The left side of a 10 kV load switch's welded frame carries two shafts and their springs. Positions are forward of the mounting plane and above (+) or below (-) the blades' pivot line. Bushes of 32 mm hold the 25 mm shafts at 40, +140 and 40, -85; the shafts arrive with cranks and blades fitted, so they can only enter sideways from the mounting side. Spring posts with 8 mm tenons stand at 40, 0 and 40, -225, and each spring, 32 mm across, pulls upward with up to 930 N, 34 mm outside the cheek. A 20 mm stop bar ends at 88, +140. Two cross beams, 76 mm high with their fronts at 80, join at 0 and +280. M10 screws fix the frame at +20 and +300, 20 mm outside the cheek. It works indoors; 200 a year.

Since the shafts can't be threaded in endways, a 25.5 mm slot runs from the rear edge into each 32 mm bush seat. The bush, pressed in afterwards, is wider than the slot and locks the shaft in.

That slot weakens the web. The lower spring pulls 34 + 2 = 36 mm from the middle of the sheet and puts 930 x 36 = 33,500 N mm into it, and in front of the lower seat only 24 mm of the 4 mm sheet is left: 33,500 / (24 x 4² / 6) = 520 MPa, too much even for S355. So a 33 mm lip is folded inward along the front edge, from the bottom up to the pivot line, where the first cross beam takes over.

Two feet, 50 mm high, fold outward with 11 mm holes, so the upper M10 screw can be reached from the front beside the frame. The lower one can't: the upper spring covers 18 to 50 mm outside the cheek and rises right in front of it, so no straight key gets to a screw at 20 mm. So that screw is a hexagon-headed M10 x 16. It is put into the foot before the spring is hooked on, and turned from the side with a flat 16 mm spanner while the switch is off, when the spring leans forward, away from it. An ear reaches forward to 106 mm round the stop bar.

Laser cutting and folding give the shape. The bush seats are line-bored after welding, because heat would pull them out of line.

The model, in build123d:

```python
"""Short left cheek."""

from build123d import *

def span(size, middle=0):
    return middle - size / 2, middle + size / 2


def grid(us, vs):
    return [(u, v) for u in us for v in vs]


THROUGH = 6000  # longer than any piece
CLEAR = {4: 4.5, 5: 5.5, 6: 6.6, 8: 9, 10: 11, 12: 13.5, 20: 21}  # clearance holes by thread
PLAY = 0.5  # the slots are this much wider than the shafts
FRAME_W = 585
FRAME_DEEP = 80
FRAME_T = 4
FIXING_YS = span(625)
FUSE_ROW_Z = -395
TOP_FIXING_Z = 300
EARTH_DROP = 85
FIXING_ZS = {False: (TOP_FIXING_Z, TOP_FIXING_Z - 280), True: (TOP_FIXING_Z, TOP_FIXING_Z - 637)}  # plain and fused
TENON_D = 8
SPRING_REACH = 140
SHAFT_AT = (40, 140)
SHAFT_D = 25
BUSH_D = 32
CHEEK_LIP = 33
BUFFER_AT = (SHAFT_AT[0] + 48, SHAFT_AT[1])
STOP_BAR_D = 20
TRIP_AT = (30, -90)
TRIP_JOURNAL = 10
ANCHOR_AT = (30, 335)
ANCHOR_BAR_D = 22
X, Y, Z = Vector(1, 0, 0), Vector(0, 1, 0), Vector(0, 0, 1)
ACROSS = {"X": (Plane.YZ, X), "Y": (Plane.XZ, Y), "Z": (Plane.XY, Z)}


def outline(*corners):
    """A polygon; a corner's third number is its radius."""
    with BuildSketch(mode=Mode.PRIVATE) as sketch:
        Polygon(*[c[:2] for c in corners], align=None)
        for u, v, radius in (c for c in corners if len(c) > 2):
            fillet(sketch.vertices().sort_by_distance((u, v, 0))[0], radius)
    return sketch.sketch


def folded(path, t, radius=None):
    """The section of bent sheet: the path runs along one face, with the metal on its left. A corner's third number is its inner radius."""
    points, insides = [Vector(p[:2]) for p in path], [p[2] if len(p) > 2 else radius or t for p in path]
    ways = [(b - a).normalized() for a, b in zip(points, points[1:])]
    near, far = [], []
    for point, inside, before, after in zip(points, insides, [ways[0], *ways], [*ways, ways[-1]]):
        other = point + Z.cross(before + after) * (t / (1 + before.dot(after)))
        turn = before.cross(after).Z
        radii = ([], []) if abs(turn) < 1e-9 else ([inside + t], [inside]) if turn > 0 else ([inside], [inside + t])
        near.append((point.X, point.Y, *radii[0]))
        far.append((other.X, other.Y, *radii[1]))
    return outline(*near, *far[::-1])


def pattern(sketch, points):
    return Sketch([Pos(*point) * sketch.face() for point in points])


def circles(points, d):
    with BuildSketch(mode=Mode.PRIVATE) as sketch:
        Circle(d / 2)
    return pattern(sketch, points)


def pad(axis, sketch, start, end, mode=Mode.ADD):
    """Extrudes a sketch along an axis. Its coordinates are (y, z) for X, (x, z) for Y and (x, y) for Z."""
    plane, way = ACROSS[axis]
    extrude(Pos(way * min(start, end)) * (plane * sketch), amount=abs(end - start), dir=way, mode=mode)


def pocket(axis, sketch, start=-THROUGH, end=THROUGH):
    pad(axis, sketch, start, end, Mode.SUBTRACT)


def drill(axis, points, d, start=-THROUGH, end=THROUGH):
    pocket(axis, circles(points, d), start, end)


def block(xs, ys, zs, mode=Mode.ADD):
    with Locations((min(xs), min(ys), min(zs))):
        Box(*(abs(b - a) for a, b in (xs, ys, zs)), align=Align.MIN, mode=mode)


def notch(xs, ys, zs):
    block(xs, ys, zs, Mode.SUBTRACT)


def earth_shaft_at(fused):
    return SHAFT_AT[0], (FUSE_ROW_Z if fused else 0) - EARTH_DROP


def spring_anchor(shaft):
    return shaft[0], shaft[1] - SPRING_REACH


def spring_posts(fused):
    return [spring_anchor(shaft) for shaft in (SHAFT_AT, earth_shaft_at(fused))[fused:]]


fused = False
side = -1
bore = BUSH_D

earth, t, (ear_x, ear_z) = earth_shaft_at(fused), FRAME_T, BUFFER_AT
bottom = earth[1] - 45 if side > 0 else spring_anchor(earth)[1] - 35
with BuildPart() as p:
    block((2.5 * t, FRAME_DEEP), (-t, 0), (bottom, (ANCHOR_AT[1] if fused else TOP_FIXING_Z) + 25))
    pad("Y", outline((FRAME_DEEP, ear_z - 45), (ear_x + 18, ear_z - 15, 12), (ear_x + 18, ear_z + 15, 12), (FRAME_DEEP, ear_z + 45)), -t, 0)
    for z in FIXING_ZS[fused]:
        pad("Z", folded([(0, 36), (0, -t), (3 * t, -t)], t), *span(50, z))
    drill("X", grid([FIXING_YS[1] - FRAME_W / 2], FIXING_ZS[fused]), CLEAR[10])  # the lower screw has a hexagon head, turned from the side behind the spring
    drill("Y", [SHAFT_AT, earth], bore)
    for x, z in (SHAFT_AT, earth):
        notch((0, x), (-t, 0), span(SHAFT_D + PLAY, z))
    drill("Y", [BUFFER_AT], STOP_BAR_D + 0.2)
    if fused:
        drill("Y", [TRIP_AT], TRIP_JOURNAL + 0.3)
        drill("Y", [ANCHOR_AT], ANCHOR_BAR_D + 0.2)
    if side < 0:
        pad("Z", folded([(FRAME_DEEP + 2.5 * t, -CHEEK_LIP), (FRAME_DEEP + 2.5 * t, 0), (FRAME_DEEP - t, 0)], t), bottom, earth[1] + EARTH_DROP)
        drill("Y", spring_posts(fused), TENON_D + 0.2)
        mirror(about=Plane.XZ, mode=Mode.REPLACE)

result = p.part
```
